Back half of a toy robot's hollow head. Datum: the head's centre on the seam plane; x right, y forward, z up.

- Shape: an ellipsoid, radius 17.5 mm in plan and 14.4 mm in height, with half of two small horns, cones 6.2 mm across the base and 2.6 mm high, sunk until about 1.3 mm stands out of the skin, tips at x = ±10.4, z = 13.1, leaning out 25 degrees.
- The front half has three blind screw bosses at (0, 9.4) and (±8.5, −6.1) in x, z, for 1.7 × 6 mm screws with 3.2 mm heads, and a groove 0.7 mm deep, 0.75 to 1.55 mm in from the skin.
- Ear discs 1.2 mm thick with a 4.85 mm bore lie on flats at x = ±16.6, glued to this half only.
- The body's collar, in two halves that close round the neck from front and back, is a plate from z = −19.1 to −17.8 with an oblong hole 10.8 × 4.8 mm, long way fore and aft; above it the socket is 12.6 × 6.6 mm. The head must neither turn nor lift out.
- Two 0.6 mm wires pass down the neck.
- Load: 50 N down on the crown.
- Yearly: 200,000.

The head must close with hidden fastenings, stay fixed in its collar and take a child's weight on top. I mould it in ABS with 1.4 mm walls, drawn straight back from the seam.

Three wells, 3.4 mm across at the bottom, let the screw heads down to a floor 1.5 mm from the seam. That leaves 4.5 mm of each 6 mm screw in the front boss. A tongue 0.5 mm thick and 0.6 mm high enters the front half's groove and keeps the halves in line.

Half the neck is part of the shell. A waist 10.6 × 4.6 mm passes the collar, with a full 12.4 × 6.4 mm section above and a flange below. Half the shoulder is about 12 mm², so even if this half carries all 50 N the pressure is about 4 MPa. The neck's 8.6 × 2.6 mm bore takes the wires.

Both ear stubs, 4.7 mm across, stand whole on this shell, so the discs need not be removed to open the head.

The model, in FreeCAD:

```python
"""Rear head shell. Heights count from the ground under the robot: the head's centre, the brief's datum, is at z = 70.6."""

import math
import FreeCAD as App
import Part
from FreeCAD import Vector

SIDES = (1, -1)  # right, left
WALL = 1.4  # shells
DRAFT = 0.7
LEAN = math.tan(math.radians(DRAFT))
GAP = 0.1  # between mouldings that lie in each other
REACH = 30  # far enough to pass through any shell
LIP_FROM, LIP_TO, LIP_HIGH = 0.85, 1.35, 0.6  # tongue along the seams, measured in from the skin
WELL_D, WELL_FLOOR, TUBE_D = 3.4, 1.5, 5.3
CLEAR_D, RIB = 1.9, 1
HEAD_R, HEAD_H, HEAD_Z = 17.5, 14.4, 70.6
HEAD_SCREWS = [(0, 80, 90), (8.5, 64.5, -50)]
HORN_X, HORN_Z, HORN_LEAN, HORN_H, HORN_D, HORN_TIP, HORN_BLEND = 10.4, 83.7, 25, 2.6, 6.2, 0.6, 0.8
EAR_D, EAR_STUB, EAR_X, EAR_T = 10.4, 4.7, 16.6, 1.2
EAR_SEAM = 0.1  # the seam runs on over each ear as a hairline
NECK_W, NECK_L, NECK_STEP = 6.4, 12.4, 0.9
WAIST_Z, WAIST_H, NECK_FLANGE, NECK_WALL = 51.4, 1.4, 1.2, 1
THIN = 1.2

X_AXIS, Y_AXIS, Z_AXIS = Vector(1, 0, 0), Vector(0, 1, 0), Vector(0, 0, 1)


def facing(x=0.0, z=0.0, y=0.0, way=0.0):
    """A placement whose z axis points to the rear, turned by way about that axis."""
    turn = App.Rotation(X_AXIS, 90) * App.Rotation(Z_AXIS, way)
    return App.Placement(Vector(x, y, z), turn).toMatrix()


def both(places):
    """Places on the right, with their mirror images."""
    return [q for x, z, way in places for q in ([(x, z, way), (-x, z, 180 - way)] if x else [(x, z, way)])]


def egg(wall=0.0):
    form = Part.makeSphere(1)
    form.Placement = App.Placement(Vector(0, 0, 0), App.Rotation(X_AXIS, 90) * App.Rotation(Z_AXIS, -90))
    size = App.Matrix()
    size.scale(HEAD_R - wall, HEAD_R - wall, HEAD_H - wall)
    return form.transformGeometry(size).translated(Vector(0, 0, HEAD_Z))


def beyond_seam():
    """All that lies on the other side of the seam."""
    return Part.makeBox(140, 60, 170, Vector(-70, 0, -40))


def spindle(d, length, widen=1):
    """A round pin or hole along z with draft: d across at z = 0."""
    return Part.makeCone(d / 2, d / 2 + widen * length * LEAN, length)


def block(xs, ys, z0, z1):
    """A box with draft, of the given size at z1 and larger at z0."""
    sections = []
    for z, grow in ((z0, abs(z1 - z0) * LEAN), (z1, 0)):
        xa, xb = xs[0] - grow, xs[1] + grow
        ya, yb = ys[0] - grow, ys[1] + grow
        sections.append(Part.makePolygon([
            Vector(xa, ya, z), Vector(xb, ya, z), Vector(xb, yb, z), Vector(xa, yb, z), Vector(xa, ya, z)]))
    return Part.makeLoft(sections, True, True)


def bosses(screws):
    """Screw tubes, each tied to the wall by a rib, with their holes."""
    posts = []
    for x, z, way in both(screws):
        post = spindle(TUBE_D, REACH).fuse(block((0, 7), (-RIB / 2, RIB / 2), 22, 0))
        post = post.transformed(facing(x, z, 1, way))
        hole = Part.makeCylinder(CLEAR_D / 2, WELL_FLOOR + 0.6, Vector(x, 0.1, z), Vector(0, -1, 0))
        posts.append(post.cut(hole))
    return posts


def wells(screws):
    return [spindle(WELL_D, REACH, 0.75).transformed(facing(x, z, -WELL_FLOOR)) for x, z, _ in both(screws)]


def neck_section(z, less=0.0):
    r = NECK_W / 2 - less
    c = (NECK_L - NECK_W) / 2
    edges = [
        Part.LineSegment(Vector(r, -c, z), Vector(r, c, z)),
        Part.Arc(Vector(r, c, z), Vector(0, c + r, z), Vector(-r, c, z)),
        Part.LineSegment(Vector(-r, c, z), Vector(-r, -c, z)),
        Part.Arc(Vector(-r, -c, z), Vector(0, -c - r, z), Vector(r, -c, z)),
    ]
    return Part.Face(Part.Wire([e.toShape() for e in edges]))


def head_lip():
    y, length = -0.3, 0.3 + LIP_HIGH
    ovals = []
    for inset in (LIP_FROM, LIP_TO):
        curve = Part.Ellipse(
            Vector(HEAD_R - inset, y, HEAD_Z), Vector(0, y, HEAD_Z + HEAD_H - inset), Vector(0, y, HEAD_Z))
        ovals.append(Part.Face(Part.Wire([curve.toShape()])).extrude(Vector(0, length, 0)))
    lip = ovals[0].cut(ovals[1])
    # it stops short of the ears
    lip = lip.common(Part.makeBox(28.4, length + 2, REACH, Vector(-14.2, y - 1, HEAD_Z - REACH / 2)))
    # and of the neck
    return lip.cut(Part.makeBox(9, length + 2, REACH, Vector(-4.5, y - 1, HEAD_Z - REACH)))


def between_ears(x):
    """The space between the flats that the ear rings lie on."""
    return block((-x + REACH * LEAN, x - REACH * LEAN), (40, 100), -REACH, REACH).transformed(facing())


def ear_seam(side):
    """A V along z, in the end of an ear's stub."""
    tip = Vector(side * (EAR_X + EAR_T - EAR_SEAM), 0, HEAD_Z - EAR_D / 2)
    return Part.makeBox(1, 1, EAR_D, tip).rotated(tip, Z_AXIS, -45 if side > 0 else 135)


def head_outside():
    outside = egg().common(between_ears(EAR_X))

    # the ears' stubs are whole on this shell, so that their rings come away with it
    stubs = Part.makeCylinder(EAR_STUB / 2, 2 * (EAR_X + EAR_T), Vector(-EAR_X - EAR_T, 0, HEAD_Z), X_AXIS)
    stubs = stubs.makeChamfer(0.15, [e for e in stubs.Edges if abs(e.CenterOfMass.x) > EAR_X + 0.8])
    outside = outside.fuse(stubs).cut([ear_seam(s) for s in SIDES])

    horn = Part.makeCone(HORN_D / 2, HORN_TIP / 2, HORN_H, Vector(0, 0, -HORN_H))
    horn = horn.makeFillet(0.3, [e for e in horn.Edges if e.CenterOfMass.z > -0.01])
    horns = []
    for s in SIDES:
        turn = App.Rotation(Y_AXIS, s * HORN_LEAN) * App.Rotation(Z_AXIS, 90)
        horns.append(horn.transformed(App.Placement(Vector(s * HORN_X, 0, HORN_Z), turn).toMatrix()))
    outside = outside.fuse(horns)
    roots = [e for e in outside.Edges
             if not e.Degenerated and e.CenterOfMass.z > 80 and isinstance(e.Curve, Part.BSplineCurve)]
    outside = outside.makeFillet(HORN_BLEND, roots)

    outside = outside.fuse(neck_section(WAIST_Z + WAIST_H).extrude(Vector(0, 0, 5.5)))
    outside = outside.fuse(neck_section(WAIST_Z, NECK_STEP).extrude(Vector(0, 0, WAIST_H)))
    outside = outside.fuse(neck_section(WAIST_Z - NECK_FLANGE).extrude(Vector(0, 0, NECK_FLANGE)))
    return outside.cut(wells(HEAD_SCREWS))


def head_room():
    room = egg(WALL).common(between_ears(EAR_X - THIN))
    room = room.cut(bosses(HEAD_SCREWS))
    room = room.fuse(neck_section(WAIST_Z - 2, NECK_STEP + NECK_WALL).extrude(Vector(0, 0, 11)))
    room = room.fuse(beyond_seam().common(between_ears(EAR_X + GAP)))
    return room.cut(head_lip())


shell = head_outside().cut(head_room())

result = shell
Part.show(result)
```
